- Closes the palm side of a robotic hand over its drives; 50 a year, used indoors.
- Datum: the flat joint face of the palm core. X runs toward the thumb, Y from the wrist to the fingers; the wrist edge is at Y = -0.5 mm.
- Four winding spools, 11 mm across, have their axes 5 mm below the joint, at (3.9, 40.5), (35.3, 48.9), (22.4, 68) and (-19.4, 17.5). A slack 0.6 mm line must not slip over their rims.
- Lines, a slider and a guide pin stand up to 1.8 mm above the joint.
- A 3 mm thumb pin lies along Y at X = 25, its axis 0.4 mm below the joint. Its end, from Y = 31.4 to 34.9, lifts with up to 60 N. Its wrist end, at Y = 0.9, must not slide out. Between Y = 5.6 and 31 the thumb's ball, 11 mm in radius, turns round it; from there the thumb's base reaches out over the palm's edge, and lies on a slope of the core when the thumb is open. The core's eye round the pin's wrist end is 9 mm wide and stands 2.8 mm above the joint, from Y = 0.9 to 5.2.
- Finger pins stand at Y = 83.5 to 92.5, 4.4 mm below the joint. The fingers fold 90° over the palm.
- Two 3 mm pegs on the core, 1.6 mm high, locate the plate at (-10, 5) and (34, 60). Ten 2.2 x 9.5 mm screws hold it, cutting their own thread in the core.
- The plate's flat face clamps the supply lead, two 1.5 mm wires that stand 0.3 mm above the joint at X = -21.3, from Y = -0.5 to 3.
- Available height above the joint: 4 mm.

The plate has to roof moving parts and also hold down a loaded pin. I make it 3.6 mm thick in PETG, printed solid on its inner face. The pin's lift then bends the plate along its layers.

The line channels are 2 mm deep, which clears the slider and the guide pin and leaves a 1.6 mm roof. Over each spool the recess is round and stops 0.3 mm from the rims, half the line's thickness, so a slack line can't pass over the top. A flat recess, 7 mm wide, would leave up to 1.3 mm at its edges. Beside the recess the corners of the core's trough, 11.6 mm wide, would leave up to 2.2 mm between rim and plate, so ribs under the plate fill them on both sides, also 0.3 mm from the rims. They reach 3 mm below the joint, which is 2 mm above the spool's axis. To pass between rim and wall, a line's middle must lie at least √(5.8² − 5.5²) = 1.84 mm above the axis; under the ribs it gets no higher than 2 − 0.3 = 1.7 mm. Where the line leaves its spool, the rib has a gap at least 1.8 mm wide, and between the gap's edges and the rims at most 0.4 mm stays open.

The ribs, three to a spool, are printed apart, lying on their outer sides, and glued on flush with the recess's edges, so the plate still prints flat. They stand 0.2 mm off the trough's walls, as the plate can shift 0.15 mm on its pegs. That leaves their feet 0.16 mm thick, which prints as one layer; they have only a slack line to hold back.

An opening leaves the thumb's ball free to turn. The thumb pin's end lies in a rounded groove with 2.4 mm of plate above it, and one of the ten screws stands close beside. At the wrist a 0.9 mm rim drops in front of the pin and shuts it in. Above the eye only 0.6 mm of plate is left; the eye carries the pin there, not the plate.

The screw heads sink 2 mm and bear on 1.6 mm of plate. Toward the fingers the plate ends 5.4 mm before each pin in a blunt edge, then slopes back at 45° to meet the folded finger.

The part in CadQuery (millimetres):

```python
"""Palm plate. Z = 0 is the back of the hand; the core's joint face, the brief's datum, lies at Z = 18.4. X and Y are the brief's."""

from math import atan2, cos, degrees, hypot, radians, sin, tan
import cadquery as cq

FAR = 150  # reach of a cutting body
LAYER = 0.2
PALM_THICK = 22
CORE_TOP = 18.4  # joint of the plate stack
PIVOT_LEVEL = 14
PALM_OUTLINE = [(-30.3, -0.5), (30.5, -0.5), (38.5, 9), (56.5, 101), (-29, 101)]
CORNER_R, FACE_BEVEL = 1.5, 0.6
FLANK_R = 2  # the face rounds over into the edge between thumb and index finger
WEBS = [(-10, 76), (13, 77), (35, 78.5)]  # where the valleys between the knuckles begin
VALLEY_SLOPE = 30
PLATE_SETBACK = 5.4  # the plate ends this far before each knuckle pin, in a blunt edge
PLATE_CORNER = 52.6
PLATE_SCREWS = [(47.3, 69), (27.5, 76), (26, 60), (20.5, 38), (-3, 54.5), (-3, 32), (-3, 5), (-25.3, 69.5), (-26, 27), (-26, 6.5)]
PLATE_PEGS = [(-10, 5), (34, 60)]
PEG_D, PEG_H, PEG_PLAY, PEG_SLOT = 3, 1.6, 0.3, 1
CLEARANCE_D = 2.6
SINK_D = 4.7
SINK_DEPTH = 2
THICK_PIN = 3
SWING_PIN_LENGTH = 34
PIN_PLAY = 0.25
LINE_D = 0.6
FINGERS = {"little": (-22, 83.5, -8), "ring": (1.5, 87.5, -4), "middle": (24, 92.5, 1), "index": (46, 90, 4.5)}  # x, y and fan
SWING_X = 25
SWING_LEVEL = 18
BALL_R, BASE_FROM, BASE_TO, BAY_PLAY, MOUND_PLAY = 11, 5.6, 31, 0.4, 0.6  # the mound ends in a ball round the swing pin, which fills its socket at every setting
MOUND = (4, 32, BALL_R, 7, 12.5, 9, 9.6)  # foot, crest, face, heel width, heel, crown width and crown
SWING_PIN_FROM, RIM_PLAY, SWING_END_PLAY = 0.9, 0.5, 0.3  # the plate's rim shuts the swing pin in; its far end lies between core and plate, beside a screw
SEAT_WIDTH = 9
SEAT_HEIGHT = 2.8
SEAT_PLAY = 0.2
BAY_SIDE = [(8, BASE_FROM - BAY_PLAY), (12, 1), (30, 1), (30, 45), (17, 39.5), (9, 35), (5.4, BASE_TO + BAY_PLAY)]  # the room under the mound
MOTOR_H = 10
MOTOR_LEVEL = CORE_TOP - MOTOR_H / 2
MOTORS = {"thumb": (0.5, 40.5, 0), "index": (32, 49.5, -10), "middle": (19, 68, 0), "ring": (-16, 17.5, 180)}  # gearbox face and heading
DRUM_D, PAIR_DRUM_D, DRUM_WIDTH = 6.6, 8, 1.6  # as small as gives the whole stroke within one turn
FLANGE_D = 11
FLANGE_THICK = 0.8
HUB_D = 7
HUB_LENGTH = 3.6
SPOOL_START = 1.8
SPOOL_PLAY = 0.4
FLANGE_PLAY = 0.3
RIB_DEPTH, RIB_PLAY, RIB_GAP = 3, 0.2, 1.8  # the ribs beside the spools: below the joint, off the trough's walls, and open for the line
HUB_FROM = 2 * FLANGE_THICK + DRUM_WIDTH
HUB_TO = HUB_FROM + HUB_LENGTH
DRUM_AT = SPOOL_START + HUB_FROM / 2
TROUGH_END = SPOOL_START + HUB_TO + SPOOL_PLAY
LINE_LEVEL, WAY_WIDTH, WAY_FROM, WAY_TO, WAY_END = 19.1, 2.2, 16.8, 20.4, 5
GUIDE_D = 3
GUIDE_LENGTH = 10
THUMB_LINE_Y = 29
GUIDE_REACH = (GUIDE_D + LINE_D) / 2
GUIDE = (MOTORS["thumb"][0] + DRUM_AT + GUIDE_REACH, THUMB_LINE_Y + GUIDE_REACH)
RING_GUIDE_SETBACK, RING_GUIDE_TOP = 9.2, 20.2
LIFTER = (-17.7, 29, LINE_LEVEL - GUIDE_REACH)  # a lying pin carries the pair's line clear over the thumb's motor
BALANCER_WIDTH = 8.4
BALANCER_LENGTH = 7.8
BALANCER_PLAY = 0.3
BALANCER_TAIL = 3  # its sloping tail runs out over the thumb's motor
BALANCER_TRAVEL = 23.4
TRACK_X, TRACK_FROM = -15, 44.4
BALANCER_Y = TRACK_FROM + BALANCER_TRAVEL + BALANCER_LENGTH  # its front, with the fingers open
LOOP_R = 2.4


def at(frame, x=0, y=0, z=0):
    return cq.Vector((frame * cq.Location((x, y, z))).toTuple()[0])


def knuckle_seat(name):
    x, y, fan = FINGERS[name]
    return cq.Location((x, y, PIVOT_LEVEL), (0, 0, 1), 90 - fan)


def drive_seat(name):
    x, y, heading = MOTORS[name]
    return cq.Location((x, y, MOTOR_LEVEL), (0, 0, 1), heading)


def palm_mouth(name):
    return at(knuckle_seat(name), -WAY_END, 0, LINE_LEVEL - PIVOT_LEVEL)


def ring_guide():
    """The pin that turns the pair's line into the ring finger."""
    return at(knuckle_seat("ring"), -RING_GUIDE_SETBACK, GUIDE_REACH, RING_GUIDE_TOP - PIVOT_LEVEL)


def wind_radius(name):
    return ((PAIR_DRUM_D if name == "ring" else DRUM_D) + LINE_D) / 2


def spool_top(name):
    return at(drive_seat(name), DRUM_AT, 0, wind_radius(name))


def channel(start, end, width, bottom, top, extra=0):
    """A round-ended slot along a run of line."""
    dx, dy = end.x - start.x, end.y - start.y
    return (
        cq.Workplane("XY", origin=((start.x + end.x) / 2, (start.y + end.y) / 2, bottom))
        .slot2D(hypot(dx, dy) + extra + width, width, degrees(atan2(dy, dx)))
        .extrude(top - bottom)
    )


def knuckle_relief(name, left, right):
    """What the plate gives up before a knuckle: a blunt edge, then a slope."""
    reach = FAR / 4
    relief = (
        cq.Workplane("XZ")
        .polyline([(-PLATE_SETBACK, 0), (-PLATE_SETBACK, PLATE_SETBACK), (-reach, reach), (reach, reach), (reach, 0)])
        .close()
        .extrude(FAR / 2, both=True)
    )
    column = cq.Workplane("XY").box(right - left, FAR, FAR).translate(((left + right) / 2, FINGERS[name][1], 0))
    return cq.Workplane(obj=relief.val().moved(knuckle_seat(name))).intersect(column)


def thumb_bay():
    """The room under the thumb's mound."""
    return (
        cq.Workplane("XY", origin=(SWING_X, 0, SWING_LEVEL))
        .polyline([(0, BASE_FROM - BAY_PLAY), *BAY_SIDE, (0, BASE_TO + BAY_PLAY)])
        .close()
        .extrude(PALM_THICK)
    )


def thumb_socket():
    """The room of the mound's ball."""
    foot, crest, face, heel_width, heel, crown_width, crown = MOUND
    side, low, high = -face - MOUND_PLAY, foot - MOUND_PLAY, crest + MOUND_PLAY
    heel_end, crown_start, apex = foot + heel, crest - crown, crown_width - face
    socket = (
        cq.Workplane("XY", origin=(SWING_X, 0, SWING_LEVEL))
        .moveTo(0, low)
        .lineTo(side + heel_width, low)
        .bezier([(side + 0.4 * heel_width, low + 0.38 * heel), (side, heel_end - 0.4 * heel), (side, heel_end)], includeCurrent=True)
        .lineTo(side, crown_start)
        .bezier([(side, high - 0.45 * crown), (apex - 0.5 * crown_width, high), (apex, high)], includeCurrent=True)
        .lineTo(0, high)
        .close()
        .extrude(PALM_THICK)
    )
    length = BASE_TO - BASE_FROM + 2 * BAY_PLAY
    return socket.intersect(
        cq.Workplane("XY").box(FAR, length, FAR, centered=(True, False, True)).translate((0, BASE_FROM - BAY_PLAY, 0))
    )


def finger_lines():
    """The straight runs of line between plate and core, each from behind its spool; the thumb's from its guide pin.
    The pair's swings sideways as the balancer slides, so it has a run to each end of the travel."""
    ends = [(name, palm_mouth(name)) for name in ("index", "middle")]
    ends += [("ring", cq.Vector(TRACK_X, TRACK_FROM + travel, LINE_LEVEL)) for travel in (0, BALANCER_TRAVEL)]
    thumb = (cq.Vector(GUIDE[0] + GUIDE_D, THUMB_LINE_Y, 0), cq.Vector(SWING_X - BALL_R / 2, THUMB_LINE_Y, 0))
    return [thumb, *[(spool_top(name) - (end - spool_top(name)).normalized() * (HUB_D / 2), end) for name, end in ends]]


def line_ways():
    """Channels for the lines, the fan in which the pair's line swings as the balancer slides, and the cradle of the lying pin."""
    little, guide, rear = palm_mouth("little"), ring_guide(), TRACK_FROM + BALANCER_TAIL
    past_guide = guide + cq.Vector(GUIDE_REACH, -0.5, 0)
    left, right = little.x - WAY_WIDTH / 2, little.x + WAY_WIDTH / 2
    ways = (
        cq.Workplane("XY", origin=(0, 0, WAY_FROM))
        .polyline([
            (TRACK_X - LOOP_R - 1, rear), (TRACK_X + LOOP_R + 1, rear), (past_guide.x + 0.6, past_guide.y - 1.2), (past_guide.x, guide.y), (guide.x, guide.y),
            (TRACK_X, BALANCER_Y - 0.5), (right, little.y + 1.5), (left, little.y + 1.5), (left, little.y - 1),
        ])
        .close()
        .extrude(WAY_TO - WAY_FROM)
    )
    for start, end in [*finger_lines(), (past_guide, palm_mouth("ring"))]:
        ways = ways.union(channel(start, end, WAY_WIDTH, WAY_FROM, WAY_TO, extra=1))
    pin = cq.Workplane("XY", origin=(guide.x, guide.y, WAY_FROM)).circle(GUIDE_D / 2 + PIN_PLAY).extrude(WAY_TO - WAY_FROM)
    track = (
        cq.Workplane("XY")
        .box(BALANCER_WIDTH + 2 * BALANCER_PLAY, BALANCER_Y - TRACK_FROM, WAY_TO - WAY_FROM, centered=(True, False, False))
        .translate((TRACK_X, TRACK_FROM, WAY_FROM))
    )
    cradle = (
        cq.Workplane("XY")
        .box(GUIDE_LENGTH + 2 * PIN_PLAY, GUIDE_D + PIN_PLAY, GUIDE_D + LAYER, centered=(True, True, False))
        .translate((LIFTER[0], LIFTER[1], LIFTER[2] - GUIDE_D / 2))
    )
    return ways.union(pin).union(track).union(cradle)


def peg_holes(places, level):
    """A round hole that locates, and a slot that clocks."""
    (x0, y0), (x1, y1) = places
    d = PEG_D + PEG_PLAY
    return (
        cq.Workplane("XY", origin=(0, 0, level))
        .pushPoints([(x0, y0)])
        .circle(d / 2)
        .pushPoints([(x1, y1)])
        .slot2D(PEG_SLOT + d, d, degrees(atan2(y1 - y0, x1 - x0)))
        .extrude(PEG_H + 2 * LAYER)
    )


def rim_ribs():
    """Blocks that fill the core's troughs under the plate, with a gap where each line leaves its spool.
    The round recess over the spools leaves a rib of them on either side of the rims."""
    ends = [cq.Vector(GUIDE[0] - GUIDE_REACH, GUIDE[1], 0), *[end for _, end in finger_lines()[1:]]]
    block = (
        cq.Workplane("XY")
        .box(TROUGH_END - 2 * RIB_PLAY, FLANGE_D + 2 * FLANGE_PLAY - 2 * RIB_PLAY, RIB_DEPTH, centered=(True, True, False))
        .translate((TROUGH_END / 2, 0, CORE_TOP - MOTOR_LEVEL - RIB_DEPTH))
        .val()
    )
    ribs = cq.Workplane(obj=cq.Compound.makeCompound([block.moved(drive_seat(name)) for name in MOTORS]))
    for name, end in zip(("thumb", "index", "middle", "ring", "ring"), ends):
        ribs = ribs.cut(channel(spool_top(name), end, RIB_GAP, 0, PALM_THICK))
    return ribs


def swing_seat(start, end, play=0):
    """The room under the plate for the boss on the core that makes the swing pin's eye."""
    half, height = (SEAT_WIDTH + 3 * play) / 2, SEAT_HEIGHT + play
    inset = height / tan(radians(70))
    return (
        cq.Workplane("XZ", origin=(SWING_X, start, CORE_TOP))
        .polyline([(-half, 0), (half, 0), (half - inset, height), (inset - half, height)])
        .close()
        .extrude(start - end)
    )


def swing_bore(start):
    """The swing pin's bore, from `start` to its blind end."""
    return (
        cq.Workplane("XZ", origin=(SWING_X, start, SWING_LEVEL))
        .circle((THICK_PIN + PIN_PLAY) / 2)
        .extrude(start - (SWING_PIN_FROM + SWING_PIN_LENGTH + SWING_END_PLAY))
    )


plate = (
    cq.Workplane("XY", origin=(0, 0, CORE_TOP))
    .polyline(PALM_OUTLINE)
    .close()
    .extrude(PALM_THICK - CORE_TOP)
    .edges("|Z")
    .fillet(CORNER_R)
    .faces(">Z")
    .edges()
    .chamfer(FACE_BEVEL)
)

bounds = [-FAR / 2, *[x for x, _ in WEBS], FAR / 2]
for name, left, right in zip(FINGERS, bounds, bounds[1:]):
    plate = plate.cut(knuckle_relief(name, left, right))

slope = radians(VALLEY_SLOPE)
for x, y in WEBS:
    valley = cq.Plane(origin=(x, y, PALM_THICK), xDir=(1, 0, 0), normal=(0, cos(slope), -sin(slope)))
    plate = plate.cut(cq.Workplane(valley).polyline([(0, 0), (-7, -7), (7, -7)]).close().extrude(PALM_THICK))

plate = plate.cut(thumb_bay()).cut(thumb_socket()).cut(line_ways())
plate = plate.cut(cq.Workplane("YZ", origin=(PLATE_CORNER, 0, 0)).rect(2 * FAR, 2 * FAR).extrude(FAR))

start, end = (cq.Vector(x, y, PALM_THICK) for x, y in PALM_OUTLINE[2:4])
flank = cq.Plane(origin=end, xDir=(end - start).cross(cq.Vector(0, 0, 1)), normal=start - end)
flank_length = (end - start).Length
plate = plate.cut(
    cq.Workplane(flank)
    .rect(2 * FLANK_R, 2 * FLANK_R)
    .extrude(flank_length)
    .cut(cq.Workplane(flank).center(-FLANK_R, -FLANK_R).circle(FLANK_R).extrude(flank_length))
)

plate = plate.union(rim_ribs())  # glued on: split at the joint face, plate and ribs print apart
recess = cq.Workplane("YZ").circle(FLANGE_D / 2 + FLANGE_PLAY).extrude(TROUGH_END).val()
for name in MOTORS:  # plate and ribs lie too close round the flanges for a slack line to pass
    plate = plate.cut(cq.Workplane(obj=recess.moved(drive_seat(name))))

plate = plate.cut(swing_seat(SWING_PIN_FROM - RIM_PLAY, BASE_TO, SEAT_PLAY)).cut(swing_bore(BASE_TO))
plate = plate.cut(peg_holes(PLATE_PEGS, CORE_TOP))
plate = (
    plate.copyWorkplane(cq.Workplane("XY", origin=(0, 0, PALM_THICK)))
    .pushPoints(PLATE_SCREWS)
    .cboreHole(CLEARANCE_D, SINK_D, SINK_DEPTH)
)

result = plate
```
